- Fixed plate that holds a valve lever at set angles and stops it at both ends of 90°. Datum: stem axis and the top face of the valve body.
- Seat: flange 90 mm across; 10.5 mm holes on a 70 mm circle, on the axes. Two M10 bolts, in line with the pipe.
- Centred by a stem neck of 14.5 mm. Below the datum the stem thickens to 15.9 mm; the plate must keep a loose stem from blowing out at 16 bar.
- Latch nose: rises from below, from radius 55.5 outwards. It is 4.8 mm wide at radius 54, widening to 9 mm at 70.
- Lever: flat flanks 21.5 mm apart between radii 39 and 56, lower edge 11 mm up. Its hub turns 5 mm above the datum, out to radius 14.
- Steps of 15° or finer.
- Torque 62 N m, on latch or stops.
- Damp air, gloved hands.
- 20,000 a year.

At this volume a progressive die can pierce, trim and bend the whole plate, so latch and stops come from one sheet of 3 mm C45. It is tempered to about 30 HRC for the teeth, tumbled, and zinc plated against damp.

Ten notches, 10° apart, run from radius 54.5 to 61. They are 5.2 mm wide at the root and flare 7.5° a side, like the nose, so load has little tendency to push it out. At 62 N m the nose presses with 1.07 kN at mid-tooth. A tooth's root, 4.3 × 3 mm, then sees about 380 MPa.

Two tabs, 18 mm wide, are bent up 80° to a height of 17 mm. The lever's flank meets their edge, so the load runs along the tab's width rather than across its 3 mm. Round reliefs beside each tab end the bend cleanly. A 15 mm bore centres the plate, so the bolt holes can be a loose 11 mm. The 15.9 mm stem can't pass this bore, so the plate holds a loose stem against the 320 N or so that 16 bar puts on it. The bore must not be opened up to the stem's size.

The model, in FreeCAD:

```python
"""Notch plate."""

import FreeCAD as App
import Part
from FreeCAD import Vector
from math import asin, atan2, cos, degrees, hypot, radians, sin, tan

FLANGE_PCD = 70
PLATE_D, PLATE_T, PLATE_HOLE_D = 104, 3, 11
PLATE_BORE_D = 15  # centres the plate on the stem's neck and keeps the thicker stem below from blowing out
PLATE_SLOT_W, PLATE_SLOT_FROM, PLATE_SLOT_TO = 8, 25, 43.5
TRAVEL, NOTCHES = 90, 10
ROOT_R, TIP_R, NOTCH_ROOT_W, NOTCH_FLARE, TOOTH_R = 54.5, 61, 5.2, 7.5, 0.8
TAB_W, TAB_H, TAB_ROOT, TAB_BEND, TAB_R, TAB_CORNER_R, RELIEF_W = 18, 17, 48, 80, 4.5, 4, 3.8
CHEEK_Z = 11
CHEEK_W = 21.5
TAB_REACH = TAB_ROOT + TAB_R * tan(radians(TAB_BEND / 2)) + (CHEEK_Z - PLATE_T) / tan(radians(TAB_BEND))
TAB_OFFSET = degrees(asin(CHEEK_W / 2 / hypot(TAB_REACH, TAB_W / 2)) + atan2(TAB_W / 2, TAB_REACH))
TAB_ANGLES = (-TAB_OFFSET, TRAVEL + TAB_OFFSET)
TAB_LEG = (TAB_H - PLATE_T - TAB_R * (1 - cos(radians(TAB_BEND)))) / sin(radians(TAB_BEND))

ORIGIN = Vector(0, 0, 0)
Z_AXIS = Vector(0, 0, 1)


def is_upright(edge):
    return edge.BoundBox.ZLength > PLATE_T / 2


def is_tooth_corner(edge):
    c = edge.CenterOfMass
    return hypot(c.x, c.y) > ROOT_R - 1 and -5 < degrees(atan2(c.y, c.x)) < TRAVEL + 5


def extrude_outline(curves):
    wire = Part.Wire([curve.toShape() for curve in curves])
    return Part.Face(wire).extrude(Vector(0, 0, PLATE_T))


# toothed sector on a round plate
sector = Part.makeCylinder(TIP_R, PLATE_T, ORIGIN, Z_AXIS, TAB_ANGLES[1] - TAB_ANGLES[0])
sector = sector.rotated(ORIGIN, Z_AXIS, TAB_ANGLES[0])
plate = sector.fuse(Part.makeCylinder(PLATE_D / 2, PLATE_T)).removeSplitter()

depth = TIP_R - ROOT_R + 1
flare = NOTCH_ROOT_W / 2 + depth * tan(radians(NOTCH_FLARE))
outline = Part.makePolygon([
    Vector(0, -NOTCH_ROOT_W / 2, 0),
    Vector(depth, -flare, 0),
    Vector(depth, flare, 0),
    Vector(0, NOTCH_ROOT_W / 2, 0),
    Vector(0, -NOTCH_ROOT_W / 2, 0),
])
notch = Part.Face(outline).extrude(Vector(0, 0, PLATE_T)).translated(Vector(ROOT_R, 0, 0))
for i in range(NOTCHES):
    plate = plate.cut(notch.rotated(ORIGIN, Z_AXIS, i * TRAVEL / (NOTCHES - 1)))
plate = plate.makeFillet(TOOTH_R, [e for e in plate.Edges if is_upright(e) and is_tooth_corner(e)])

# clearance around a tab, with round reliefs at its root
relief_y = TAB_W / 2 + RELIEF_W
relief_mid = (TAB_W + RELIEF_W) / 2
root_right = Vector(0, -TAB_W / 2, 0)
root_left = Vector(0, TAB_W / 2, 0)
relief_left = Vector(0, relief_y, 0)
relief_right = Vector(0, -relief_y, 0)
outer_left = Vector(TIP_R, relief_y, 0)
outer_right = Vector(TIP_R, -relief_y, 0)
relief = extrude_outline([
    Part.LineSegment(root_right, root_left),
    Part.Arc(root_left, Vector(-RELIEF_W / 2, relief_mid, 0), relief_left),
    Part.LineSegment(relief_left, outer_left),
    Part.LineSegment(outer_left, outer_right),
    Part.LineSegment(outer_right, relief_right),
    Part.Arc(relief_right, Vector(-RELIEF_W / 2, -relief_mid, 0), root_right),
])

# tab, bent up from its root
bend_z = PLATE_T + TAB_R
bend_centre = Vector(0, 0, bend_z)
bend_axis = Vector(0, -1, 0)
leg = Part.makeBox(TAB_LEG, TAB_W, PLATE_T, Vector(0, -TAB_W / 2, 0))
leg = leg.makeFillet(
    TAB_CORNER_R, [e for e in leg.Edges if is_upright(e) and e.CenterOfMass.x > TAB_LEG - 0.01]
)
leg = leg.rotated(bend_centre, bend_axis, TAB_BEND)
section = Part.makePolygon([
    Vector(0, -TAB_W / 2, 0),
    Vector(0, TAB_W / 2, 0),
    Vector(0, TAB_W / 2, PLATE_T),
    Vector(0, -TAB_W / 2, PLATE_T),
    Vector(0, -TAB_W / 2, 0),
])
bend = Part.Face(section).revolve(bend_centre, bend_axis, TAB_BEND)
tab = bend.fuse(leg).removeSplitter()

for angle in TAB_ANGLES:
    plate = plate.cut(relief.translated(Vector(TAB_ROOT, 0, 0)).rotated(ORIGIN, Z_AXIS, angle))

# bore, flange holes and slots
hole = Part.makeCylinder(PLATE_HOLE_D / 2, PLATE_T, Vector(FLANGE_PCD / 2, 0, 0))
slot_r = PLATE_SLOT_W / 2
slot = extrude_outline([
    Part.LineSegment(Vector(PLATE_SLOT_FROM, -slot_r, 0), Vector(PLATE_SLOT_TO, -slot_r, 0)),
    Part.Arc(
        Vector(PLATE_SLOT_TO, -slot_r, 0),
        Vector(PLATE_SLOT_TO + slot_r, 0, 0),
        Vector(PLATE_SLOT_TO, slot_r, 0),
    ),
    Part.LineSegment(Vector(PLATE_SLOT_TO, slot_r, 0), Vector(PLATE_SLOT_FROM, slot_r, 0)),
    Part.Arc(
        Vector(PLATE_SLOT_FROM, slot_r, 0),
        Vector(PLATE_SLOT_FROM - slot_r, 0, 0),
        Vector(PLATE_SLOT_FROM, -slot_r, 0),
    ),
])
plate = plate.cut(Part.makeCylinder(PLATE_BORE_D / 2, PLATE_T))
for angle in (0, 90, 180, 270):
    plate = plate.cut(hole.rotated(ORIGIN, Z_AXIS, angle))
    plate = plate.cut(slot.rotated(ORIGIN, Z_AXIS, angle + 45))

for angle in TAB_ANGLES:
    plate = plate.fuse(tab.translated(Vector(TAB_ROOT, 0, 0)).rotated(ORIGIN, Z_AXIS, angle))

result = plate.removeSplitter()
Part.show(result)
```
